This is the rear section of a motor-driven gripper: it houses the driver board, carries the inner shaft's rear bearing (6 × 13 × 5 mm) and bolts the gripper to its slide, taking 110 N of push and 0.6 N·m. From the joint with the motor housing in front (56 outside, 40.05 bore, M3 threads on a 46 mm circle at 45°), a 50 mm round board lies 13 mm back on 8 mm spacers with three M2.5 screws on a 43 mm circle, evenly spaced with one straight below the axis, and a flat lid with a 51.9 mm spigot, 2.5 long, lies 28 mm back, with M3 threads on a 63 mm circle, 25° above and below level on both sides. Wires come through 23 mm left and right of the axis and 16 mm above it; the head around it is 69.6 wide, with its floor 29.5 below and its roof 36.3 above the axis; dry, 100 a year.

Bearing seat, front spigot and lid bore must share one axis, so I turn the cup from 6061 bar and anodise it with the seats masked. The 40 mm spigot enters the motor housing by 2 mm, and the 13 mm bearing seat lies in the 5 mm floor behind it. The same floor takes the four screw holes, three M2.5 threads for the board and three 4 mm wire holes.

The barrel is 56 mm outside and 52 inside: a 2 mm wall that clears the board by 1 mm and the head's floor by 1.5. There is no height for a round flange, so the 6 mm flange is milled down to four ears at the sides, 65 mm across. Its screws sit just outside the barrel, where a key reaches them from the front. The torque puts only 0.6 / 0.0315 / 4, about 5 N, on each.

The model, in CadQuery:

```python
"""Driver housing. Cup round the gripper board, with the gripper's mounting flange; its floor carries the pinion shaft's rear bearing. z runs to the rear, with the joint to the motor housing at z = 82; y points down."""

import math
import cadquery as cq

CLEAR = {2: 2.4, 2.5: 2.9, 3: 3.4, 4: 4.5, 5: 5.5, 6: 6.6, 8: 9}
LEAD_IN = 0.4  # chamfer on seats, spigots and shaft ends
BEARING_686 = (6, 13, 5)
BARREL_D = 56
SPIGOT_D = 52
GRIP_TO = 82
DRIVER_FLOOR = 87
LID_FROM = 110
GRIP_STACK = 8
GRIP_MOTOR = (40, 25.5, 24.7, 17, 3.6, GRIP_STACK)
MOUNT_T, MOUNT_PCD, MOUNT_ANGLES, EAR_R = 6, 63, (25, 155, 205, 335), 4  # the flange that bolts the gripper to its lid; the ears lie at the sides, where the head has room
HOUSING_PCD = 46
HOUSING_ANGLES = (45, 135, 225, 315)
WAY_D = 4
WAYS = {"spin": (-HOUSING_PCD / 2, 0), "encoder": (HOUSING_PCD / 2, 0), "grip": (0, -16)}
GRIPPER_BOARD_PCD = 43
GRIPPER_BOARD_ANGLES = (90, 210, 330)


def polar(radius, angle):
    return radius * math.cos(math.radians(angle)), radius * math.sin(math.radians(angle))


def chamfered(profile):
    """(diameter, z[, chamfer]) corners of a turned section, as (radius, z) points."""
    points = []
    for before, corner, after in zip([profile[-1], *profile], profile, [*profile[1:], profile[0]]):
        here = cq.Vector(corner[0] / 2, corner[1])
        if len(corner) == 2:
            points.append(here)
        else:
            points += [here + (cq.Vector(d / 2, z) - here).normalized() * corner[2] for d, z, *_ in (before, after)]
    return [(p.x, p.y) for p in points]


def turned(profile):
    """A round piece: its half section, revolved about z."""
    return cq.Workplane("XZ").polyline(chamfered(profile)).close().revolve(360, (0, 0, 0), (0, 1, 0))


SHAFT_BEARING_Z = DRIVER_FLOOR - BEARING_686[2]
HOUSING_SCREWS = [polar(HOUSING_PCD / 2, a) for a in HOUSING_ANGLES]
DRIVER_FROM, DRIVER_BORE, MOUNT_FROM, MOUNT_D = GRIP_TO - 2, 11, LID_FROM - MOUNT_T, MOUNT_PCD + 2 * EAR_R + 1
DRIVER_SECTION = [(DRIVER_BORE, DRIVER_FROM), (GRIP_MOTOR[0], DRIVER_FROM, LEAD_IN), (GRIP_MOTOR[0], GRIP_TO), (BARREL_D, GRIP_TO, 0.3), (BARREL_D, MOUNT_FROM), (MOUNT_D, MOUNT_FROM),
                  (MOUNT_D, LID_FROM), (SPIGOT_D, LID_FROM, 0.3), (SPIGOT_D, DRIVER_FLOOR), (BEARING_686[1], DRIVER_FLOOR, LEAD_IN), (BEARING_686[1], SHAFT_BEARING_Z), (DRIVER_BORE, SHAFT_BEARING_Z)]
GRIPPER_BOARD_HOLES = [polar(GRIPPER_BOARD_PCD / 2, a) for a in GRIPPER_BOARD_ANGLES]
MOUNT_SCREWS = [polar(MOUNT_PCD / 2, a) for a in MOUNT_ANGLES]


def mount_outline():
    """Outline of the driver housing's flange and of the lid: from the barrel, straight out to four ears."""
    slant = math.degrees(math.acos((BARREL_D / 2 - EAR_R) / (MOUNT_PCD / 2)))
    outward = MOUNT_ANGLES[0] + slant
    ear_x, ear_y = MOUNT_SCREWS[0]
    side = ear_x + EAR_R
    bx, by = polar(BARREL_D / 2, outward)  # where the straight leaves the barrel
    ex, ey = (c + d for c, d in zip((ear_x, ear_y), polar(EAR_R, outward)))  # where it meets the ear
    mx, my = (c + d for c, d in zip((ear_x, ear_y), polar(EAR_R, outward / 2)))  # middle of the ear's arc
    return (
        cq.Workplane("XY")
        .moveTo(bx, by)
        .lineTo(ex, ey)
        .threePointArc((mx, my), (side, ear_y))
        .lineTo(side, -ear_y)
        .threePointArc((mx, -my), (ex, -ey))
        .lineTo(bx, -by)
        .threePointArc((0, -BARREL_D / 2), (-bx, -by))
        .lineTo(-ex, -ey)
        .threePointArc((-mx, -my), (-side, -ear_y))
        .lineTo(-side, ear_y)
        .threePointArc((-mx, my), (-ex, ey))
        .lineTo(-bx, by)
        .threePointArc((0, BARREL_D / 2), (bx, by))
        .close()
    )


housing = (
    turned(DRIVER_SECTION)
    .intersect(mount_outline().extrude(LID_FROM))
    .copyWorkplane(cq.Workplane("XY", origin=(0, 0, LID_FROM)))
)
for diameter, spots in (
    (CLEAR[3], HOUSING_SCREWS),
    (WAY_D, list(WAYS.values())),
    (2.5, GRIPPER_BOARD_HOLES),
    (CLEAR[3], MOUNT_SCREWS),
):
    housing = housing.pushPoints(spots).hole(diameter)

result = housing
```
